The sloping end of a box beam on a welding positioner has to be closed, yet fitters must reach in to lead 13 mm cables round the corner behind it. The side plates stand 360 apart. Seen from the side, the slope's outer line runs from the beam's back face to its front face, 200 further forward and 100 further out, so it is 223.6 long; the middle of that line is the datum. A back plate 10 thick lies inside the back face, and a thick pad lies on the front face. The opening is centred on the datum and is shut by a round cover 135 in diameter with four M5 screws on a 113 circle. 48 a year.

The plate fits between the side plates, so it is 360 wide. I use 10 mm S355, like the beam's back, and laser-cut it with square edges.

Square edges on a slope of 26.6° decide the length. At the back it must start on the inner face of the 10 mm plate, which takes 10/cos 26.6° = 11.2 mm off. At the front its inner corner would run into the pad, so another 10 × tan 26.6° = 5 mm comes off. That leaves 207.4 mm, and the open wedge at the front edge takes the weld.

A 90 mm hole gives room for fingers and a cable, and the cover laps it by 22.5 mm all round. The M5 threads are cut straight into the plate after welding, so heat does not spoil them and no nuts are needed inside a closed box.

The model, in FreeCAD:

```python
"""Beam end. The origin is on the inner face, 10 inside the brief's datum; x runs along the slope toward the beam's front, z outward."""

import math
import FreeCAD as App
import Part
from FreeCAD import Vector


def ring(circle, count, start=0, centre=(0, 0)):
    """Places on a pitch circle."""
    turns = [math.radians(start + 360 * k / count) for k in range(count)]
    return [(centre[0] + circle / 2 * math.cos(a), centre[1] + circle / 2 * math.sin(a)) for a in turns]


PLATE_T = 10
BEAM_WIDE, BEAM_BACK, BEAM_FRONT, BEAM_HALF, BEAM_BACK_HALF = 380, 420, 620, 1210, 1110
BEAM_IN, BEAM_DEEP = BEAM_WIDE - 2 * PLATE_T, BEAM_FRONT - BEAM_BACK
END_LEAN = math.atan2(BEAM_HALF - BEAM_BACK_HALF, BEAM_DEEP)
END_LONG = BEAM_DEEP / math.cos(END_LEAN)
CAP_HOLE = 90
CAP_SCREWS = ring(113, 4, 45)


def tapped(size, places):
    """A tapped hole at each place, through."""
    return [Part.makeCylinder(size / 2, PLATE_T + 2, Vector(x, y, -1)) for x, y in places]


end = Part.makeBox(
    END_LONG - PLATE_T / math.cos(END_LEAN) - PLATE_T * math.tan(END_LEAN),
    BEAM_IN,
    PLATE_T,
    Vector(PLATE_T / math.cos(END_LEAN) - END_LONG / 2, -BEAM_IN / 2, 0),
)
end = end.cut(Part.makeCylinder(CAP_HOLE / 2, PLATE_T + 2, Vector(0, 0, -1)))
for hole in tapped(5, CAP_SCREWS):
    end = end.cut(hole)

result = end
Part.show(result)
```
